A robot's upper arm, cast in aluminium, is clamped to the output of its elbow reducer by a circle of very tight screws. This part goes between the screw heads and the casting.

- Screws: nine M10 of class 12.9, evenly spaced on a 76 mm circle, 38 kN each; the heads are 16 mm across.
- Casting: a flat floor in a round recess of 95 mm, with 11 mm holes under the screws.
- In the centre of the floor is an M10 grease plug, which must stay within reach of a key.
- The casting may see no more than 120 MPa on average under the clamp.
- The joint reverses at up to 1,030 N m and must not settle and lose its preload.
- 200 a year.

A bare M10 head bears on only π/4 × (16² − 11²) = 106 mm², so 38 kN would press on the aluminium with about 360 MPa. One common ring spreads all nine loads, and it is easier to fit than nine washers.

Its outside is 94 mm, which drops into the 95 mm recess, and its bore is 48 mm, which leaves the grease plug open. Less the nine 11 mm holes, 4,280 mm² remain. The average pressure is 9 × 38 kN / 4,280 = 80 MPa.

The ring has to pass the load outward without dishing or letting the heads sink in, so it is 4 mm wear steel of 450 HB. That comes as hard plate and is laser cut to its final shape, holes included, with no heat treatment afterwards. Tumbling takes off the burr, and blackening protects it.

The part in build123d (millimetres):

```python
"""J3 bolt ring."""

import math
from collections import namedtuple
from build123d import *

LEAD_IN = 0.5
EDGE_BREAK = 0.4  # chamfer on the outer edges if dressed is True; this ring is tumbled instead
PITCH = {3: 0.5, 4: 0.7, 5: 0.8, 6: 1, 8: 1.25, 10: 1.5, 12: 1.75, 16: 2, 20: 2.5}
CLEAR = {3: 3.4, 4: 4.5, 5: 5.5, 6: 6.6, 8: 9, 10: 11, 12: 13.5, 16: 18, 20: 26}
BEND_K = 0.38
J2_FACE = -74
J2_MOTOR_FACE = -14
BOLT_RING = 4
J2_RING_D = 131
J3_RING_D = 94
J3_FACE = -68
J3_MOTOR_FACE = -20
Motor = namedtuple("Motor", "side pilot pcd screw flange shaft shaft_long key case brake cap")
LARGE = Motor(130, 110, 145, 8, 14, 22, 50, 6, 125, 45, 45)
MEDIUM = Motor(90, 80, 100, 6, 10, 16, 40, 5, 95, 32, 33)
Reducer = namedtuple("Reducer", "d thick spigot spigot_long carrier out pcd screw sunk out_pcd out_count sleeve motor motor_back")
J2_REDUCER = Reducer(200, 24, 160, 30, 140, 44, 180, 8, 9, 110, 18, 36, LARGE, J2_MOTOR_FACE - J2_FACE)
J3_REDUCER = Reducer(160, 30, 124, 20, 105, 46, 142, 6, 7, 76, 9, 28, MEDIUM, J3_MOTOR_FACE - J3_FACE)
SUB = Mode.SUBTRACT


def spot(axis, w, at=(0, 0)):
    """The point at w along an axis; at is (y, z) across X, (x, z) across Y and (x, y) across Z."""
    u, v = at[:2]
    return Vector({"X": (w, u, v), "Y": (u, w, v), "Z": (u, v, w)}[axis[-1]])


def way(side):
    return spot(side, -1 if side[0] == "-" else 1)


def seat(side, w, at=(0, 0)):
    """The plane at w that looks toward a side such as "-Y"."""
    return Plane(spot(side, w, at), (0, 1, 0) if side[-1] == "X" else (1, 0, 0), way(side))


def polar(r, angle, at=(0, 0)):
    return at[0] + r * math.cos(math.radians(angle)), at[1] + r * math.sin(math.radians(angle))


def ring(pcd, count, start=0, at=(0, 0)):
    return [polar(pcd / 2, start + 360 * k / count, at) for k in range(count)]


def oblong(u0, u1, v0, v1, r=0):
    return [(u0, v0, r), (u1, v0, r), (u1, v1, r), (u0, v1, r)]


def sketch(axis, w, corners):
    """A face across an axis from corners (u, v) or (u, v, radius)."""
    points, runs = [spot(axis, w, c) for c in corners], []
    for k, (p, c) in enumerate(zip(points, corners)):
        a, b = (points[k - 1] - p).normalized(), (points[(k + 1) % len(points)] - p).normalized()
        r, half = c[2] if len(c) > 2 else 0, math.radians(a.get_angle(b)) / 2
        runs.append([p + a * (r / math.tan(half)), p + (a + b).normalized() * (r / math.sin(half) - r), p + b * (r / math.tan(half))] if r else [p])
    edges = []
    for run, after in zip(runs, runs[1:] + runs[:1]):
        edges += [Edge.make_three_point_arc(*run)] if len(run) > 1 else []
        edges += [Edge.make_line(run[-1], after[0])] if (run[-1] - after[0]).length > 1e-6 else []
    return Face(Wire(edges))


def prism(axis, corners, w0, w1, mode=Mode.ADD):
    return extrude(sketch(axis, min(w0, w1), corners), abs(w1 - w0), dir=way(axis), mode=mode)


def barrel(axis, d, w0, w1, at=((0, 0),), mode=Mode.ADD):
    return extrude([Face(Wire.make_circle(d / 2, seat(axis, min(w0, w1), p))) for p in at], abs(w1 - w0), dir=way(axis), mode=mode)


BORES = ("bore", "seat", "pilot")


def pilot_hole(cut):
    """Diameter and full depth of the hole that is drilled first."""
    if cut.kind == "tap":
        return {8: 6.8, 12: 10.2}.get(cut.d, cut.d - PITCH[cut.d]), cut.depth + 2 * PITCH[cut.d]
    return (cut.d - 0.2, cut.depth + 0.5) if cut.kind == "ream" else (cut.d, cut.depth)


def machine(cuts):
    for cut in cuts:
        if cut.kind == "pocket":
            extrude(sketch(*cut.corners), cut.depth, dir=-cut.planes[0].z_dir, mode=SUB)
        elif cut.kind != "face":
            r = cut.d / 2
            profile = [(0, 0), *([(r + LEAD_IN, 0), (r, -LEAD_IN)] if cut.kind in ("seat", "pilot") else [(r, 0)]), (r, -cut.depth)]
            if cut.through or cut.kind in BORES:
                profile += [(0, -cut.depth)]
            else:
                d, deep = pilot_hole(cut)
                profile += [(d / 2, -cut.depth), (d / 2, -deep)] * (d < cut.d) + [(0, -deep - d / 2 * math.tan(math.radians(20)))]
            tool = Solid.revolve(sketch("Y", 0, profile), 360, Axis.Z)
            add([tool.moved(p.location) for p in cut.planes], mode=SUB)


Sheet = namedtuple("Sheet", "thick outline holes windows bends", defaults=((), (), ()))


def bend_zone(thick, angle):
    return math.radians(abs(angle)) * thick * (1 + BEND_K)


def break_edges(piece):
    chamfer([edge for face in piece.faces().filter_by(Plane.XY) for edge in face.outer_wire().edges()], EDGE_BREAK)


def centred(wide, high, r=0, at=(0, 0)):
    return oblong(at[0] - wide / 2, at[0] + wide / 2, at[1] - high / 2, at[1] + high / 2, r)


J2_BOLT_RING, J3_BOLT_RING = (Sheet(BOLT_RING, centred(d, d, d / 2), [(CLEAR[10], ring(r.out_pcd, r.out_count)), (r.out_pcd - 28, [(0, 0)])])
                              for d, r in ((J2_RING_D, J2_REDUCER), (J3_RING_D, J3_REDUCER)))
sheet = J3_BOLT_RING
cuts = ()
dressed = False

t = sheet.thick
with BuildPart() as piece:
    prism("Z", sheet.outline, 0, t)
    if dressed:
        break_edges(piece)
    for d, at in sheet.holes:
        barrel("Z", d, 0, t, at, SUB)
    for window in sheet.windows:
        prism("Z", window, 0, t, SUB)
    for a, b, angle in sheet.bends:
        along, zone = (Vector(b) - Vector(a)).normalized(), bend_zone(t, angle)
        out = Vector(0, 0, 1).cross(along)
        start = Plane(Vector(a) - out * (zone / 2), z_dir=out)
        hinge = Axis(start.origin + Vector(0, 0, 2 * t if angle > 0 else -t), along * math.copysign(1, angle))
        flange = split(piece.part, start.offset(zone), Keep.TOP, mode=Mode.PRIVATE)
        split(piece.part, start, Keep.BOTTOM)
        revolve([f for f in piece.faces() if all(abs(start.to_local_coords(Vector(v)).Z) < 1e-4 for v in f.vertices())], hinge, abs(angle))
        add(flange.translate(-out * zone).rotate(hinge, abs(angle)))
    machine(cuts)

result = piece.part
```
